A 40 g single-board computer, 86.4 x 54.6 mm, rides on a small robot's back, and this part carries it on the side toward the chest. Measured from the middle of the board's underside, with x sideways and z up, its 3.2 mm holes are at (-28.6, ±24.13) and (37.4, ±20.95). A lid over the board has M2 threads behind these holes. Two sockets hang under the board: x -43.2 to -34, z 12.5 to 20.5, 4 mm high; and x 35.7 to 43.2, z -5.7 to 1.3, 3 mm high. The chest's face is 6 mm from the underside, of which hook-and-loop tape takes 2. The recess there spans x -45.7 to 47.7 and starts at z -32.2. Plugged leads come up from the chest at x -1 to 31, below z -24.5, and must not pull on the board. 25 are needed yearly.

Only 4 mm lies between the tape and the board, and one socket uses all of it. So the tray is a 1.5 mm plate, 92 x 60 mm, with windows where the two sockets hang. At 25 a year sintered PA12 gives plate and posts in one piece without a mould.

Four posts, 6.4 mm across, hold the board 2.5 mm off the plate. Each is counterbored from the tape side down to a 1 mm floor, so that the screw heads lie below the face. An M2x5 screw passes this floor and the 1.6 mm board, and has 2.4 mm left for the lid's thread. Four screws thus clamp tray, board and lid together.

A notch 32 mm wide and 7 mm deep in the lower edge lets the leads through with their plugs on. Just above it are two 1.8 mm holes, 7 mm apart. The leads are laced there, so a tug ends in the tray and not at the board.

The part in OpenSCAD (millimetres):

```openscad
// Backpack tray.

$fn = 96;

SHEET = 1.5;  // 5052 sheet of yokes and frames; bends have an inside radius of one thickness
WALL = 1.5;  // shells
GAP = 0.3;  // between a shell and what it hides
M2_CLEAR = 2.4;
M2_SINK = 4.6;
TAPE = 2.0;  // a closed pair of hook-and-loop strips
HORN_FACE = 20.5;
CHEEK = HORN_FACE + SHEET;
LACE_D = 1.8;
LACE_PITCH = 7.0;
CHEST_FRONT = CHEEK + WALL;
PACK_W = 46.0;
PACK_Z = [-29.5, 30.5];
PACK_R = 5.0;
PACK_FRONT = -CHEST_FRONT - TAPE;
POST_FLOOR = 1.0;
// middle of the computer's underside; its parts face the lid, so that its sockets stand clear of the chest
COMPUTER_X = -1.0;
COMPUTER_Y = -29.5;
COMPUTER_Z = 2.0;
COMPUTER_HOLES = [[-28.6, -24.13], [-28.6, 24.13], [37.4, -20.95], [37.4, 20.95]];  // the BeagleBone's pattern
UNDER_SOCKETS = [[[-43.2, -34.0], [12.5, 20.5]], [[35.7, 43.2], [-5.7, 1.3]]];  // mini USB and micro HDMI: along, across
PACK_WAY = [-2, 30, -22.5, 1];  // passes the backpack's leads and their plugs: left, right, top, corner radius
PACK_LACE = [7.0, -20.0];  // where they are laced to the tray
eps = 0.01;


// A rectangle with round corners.
module panel(u0, u1, v0, v1, r) {
    translate([u0 + r, v0 + r])
        offset(r = r)
            square([u1 - u0 - 2 * r, v1 - v0 - 2 * r]);
}

// Round bosses at the computer's holes, between two distances from the XZ plane.
module pins(d, start, end) {
    for (p = COMPUTER_HOLES)
        translate([COMPUTER_X + p[0], COMPUTER_Z + p[1], start])
            cylinder(d = d, h = end - start);
}

module plate_profile() {
    difference() {
        panel(-PACK_W, PACK_W, PACK_Z[0], PACK_Z[1], PACK_R);

        panel(PACK_WAY[0], PACK_WAY[1], PACK_Z[0] - 2, PACK_WAY[2], PACK_WAY[3]);

        // windows for the sockets under the computer
        for (s = UNDER_SOCKETS)
            translate([COMPUTER_X + s[0][0] - GAP, COMPUTER_Z + s[1][0] - 0.5])
                square([s[0][1] - s[0][0] + 2 * GAP, s[1][1] - s[1][0] + 1]);

        // a hole on each side of the leads
        for (side = [-1, 1])
            translate(PACK_LACE + [side * LACE_PITCH / 2, 0])
                circle(d = LACE_D);
    }
}

module tray() {
    rotate([90, 0, 0])
        difference() {
            union() {
                translate([0, 0, -PACK_FRONT])
                    linear_extrude(height = WALL)
                        plate_profile();
                pins(6.4, -PACK_FRONT, -COMPUTER_Y);
            }
            pins(M2_CLEAR, -PACK_FRONT - eps, -COMPUTER_Y + eps);
            pins(M2_SINK, -PACK_FRONT - eps, -COMPUTER_Y - POST_FLOOR);
        }
}

tray();
```
